The moving half of a contactor's magnet is still to be designed. The fixed half is an E-shaped core, 22 mm thick, with a middle pole 18 mm wide and two outer poles that reach from 19 to 28 mm either side of centre. At 60 Hz its middle leg carries a peak of 1.1 T, which splits equally to the two sides.

The armature closes a 5 mm gap and must then lie flat on the outer poles; otherwise it hums. It pulls with up to 220 N when shut, and strikes the core at each start. The opening that it moves through is 26 × 56.6 mm.

It drives a plastic blade, 10 mm thick, whose top edge is 56 mm long and lies against the armature's underside. A 3.2 mm cross hole in the blade, at mid-length and 4 mm below that edge, is there to connect the two. The blade's springs resist with 37 N. One per contactor; 3,000 a year.

The flux alternates at 60 Hz, and in solid steel it would drive eddy currents and heat. So the armature is a stack of stamped electrical steel sheets, 22 mm thick like the core and 56 mm long, to cover all three poles.

It is 9 mm high. Half of the middle leg's flux goes each way, and half of 18 mm is 9 mm, so the steel works at the same 1.1 T as the leg.

Three rivets hold the stack, in 2.6 mm holes over the middles of the poles. There the flux is entering or leaving, and the holes obstruct it less than they would between the poles.

The outer sheets have ears 7 mm wide that reach down on both sides of the blade, with 0.25 mm of play each. A 3 mm pin through ears and blade carries the springs' 37 N. Its play in the blade lets the armature settle on the core.

The pole face is ground after riveting, because stamped edges would not lie flat. Phosphating protects the steel.

CAD program (OpenSCAD, mm):

```openscad
// Contactor armature. The outer packets of sheets have ears, which straddle the carrier and are pinned through it.

$fn = 96;

CARRIER_HALF = 5;
CARRIER_TOP = 56;
ARMATURE_PIN_D = 3;
ARMATURE_PIN = [0, 52];
ARMATURE_EAR = 7;
CORE_HALF = 28;
CORE_STACK = 22;
CORE_LEGS = [9, 19];
ARMATURE_H = 9;
MAGNET_RIVET = 2.5;
OUTER_LEG = (CORE_LEGS[1] + CORE_HALF) / 2;
ARMATURE_RIVETS = [for (y = [-OUTER_LEG, 0, OUTER_LEG]) [y, CARRIER_TOP + ARMATURE_H / 2]];

module discs(d, centres) {
    for (centre = centres)
        translate(centre) circle(d = d);
}

module slot(width, start, end) {
    hull() discs(width, [start, end]);
}

// Extrudes a profile, drawn in (y, z), between two coordinates of the x axis.
module pad(start, end) {
    translate([min(start, end), 0, 0])
        rotate([90, 0, 90])
            linear_extrude(height = abs(end - start))
                children();
}

difference() {
    union() {
        pad(-CORE_STACK / 2, CORE_STACK / 2)
            translate([-CORE_HALF, CARRIER_TOP])
                square([2 * CORE_HALF, ARMATURE_H]);
        for (way = [-1, 1])
            pad(way * (CARRIER_HALF + 0.25), way * CORE_STACK / 2)
                slot(ARMATURE_EAR, ARMATURE_PIN, [0, CARRIER_TOP]);
    }
    pad(-CORE_STACK, CORE_STACK) {
        discs(ARMATURE_PIN_D, [ARMATURE_PIN]);
        discs(MAGNET_RIVET + 0.1, ARMATURE_RIVETS);
    }
}
```
